At shoulder and elbow, the thin rope loops for the tool have to pass the joint's own axis. Each loop gets one wheel there, and both its runs go over it, 2 mm apart and centred on the wheel. They wrap it from opposite sides, so both turn it the same way. The rope is 0.61 mm, 93 N at most in a run. Each wheel turns on an open ball bearing, 10 × 15 × 3, in its middle; the wheels are stacked at 8 mm pitch, with 11.6 mm spacers between the bearings' inner rings. A neighbouring ring of 13.6 mm diameter may come within 2.1 mm of the wheel's middle. Half of the wheels stand beside a thicker rope's wheel, whose hub of 18.4 mm diameter may come within 2.9 mm of it. Another pulley's rim passes 11 mm from the axis. At the elbow it moves with the arm, so keep it light. 112 are needed a year.

Working outward from the 15 mm bearing, I leave 0.8 mm of wall under the grooves, which gives a root of 16.6 mm, 27 rope diameters. The rim is 20 mm, so it clears the next pulley by 1 mm and the rope sits deep in a groove of 1.7 mm.

Two square grooves, 1.2 mm wide, lie 1 mm either side of the middle. With lands of 0.8 mm between and beside them the wheel is 4.8 mm wide, and 3.2 mm stay free to the next one of its kind in the stack. Beside a thicker rope's wheel only 0.5 mm stays free to the hub, so the wheel mustn't grow wider.

The bearing is pressed in from one side against a lip of 14 mm bore, which sets it exactly in the middle between the two runs. The lip also clears the 13.6 mm ring next door.

All of it is turned from 6061 bar, with the seat and both grooves in one clamping so they run true, and clear anodised. The load, about 190 N, is small for aluminium.

CAD program (CadQuery, mm):

```python
"""Joint pulley."""

import cadquery as cq

PULLEY_D = 20
PULLEY_W = 4.8
PULLEY_ROOT = 16.6
PULLEY_GROOVE = 1
PULLEY_SLOT = 1.2
PULLEY_LIP = 14
SLIP = 0.01
PULLEY_BEARING = (10, 15, 3)  # open 6700, in each thin loop's joint pulley


def turn(profile):
    """Revolves (diameter, z) corners about z."""
    return (
        cq.Workplane("XZ")
        .polyline([(d / 2, z) for d, z in profile])
        .close()
        .revolve(360, (0, 0, 0), (0, 1, 0))
    )


half, (_, bore, width) = PULLEY_W / 2, PULLEY_BEARING
rim = [(PULLEY_D, -half)]
for middle in (-PULLEY_GROOVE, PULLEY_GROOVE):
    low, high = middle - PULLEY_SLOT / 2, middle + PULLEY_SLOT / 2
    rim += [(PULLEY_D, low), (PULLEY_ROOT, low), (PULLEY_ROOT, high), (PULLEY_D, high)]

result = turn(
    [
        (bore - SLIP, -width / 2),
        (PULLEY_LIP, -width / 2),
        (PULLEY_LIP, -half),
        *rim,
        (PULLEY_D, half),
        (bore + 0.6, half),
        (bore - SLIP, half - 0.3),
    ]
)
```
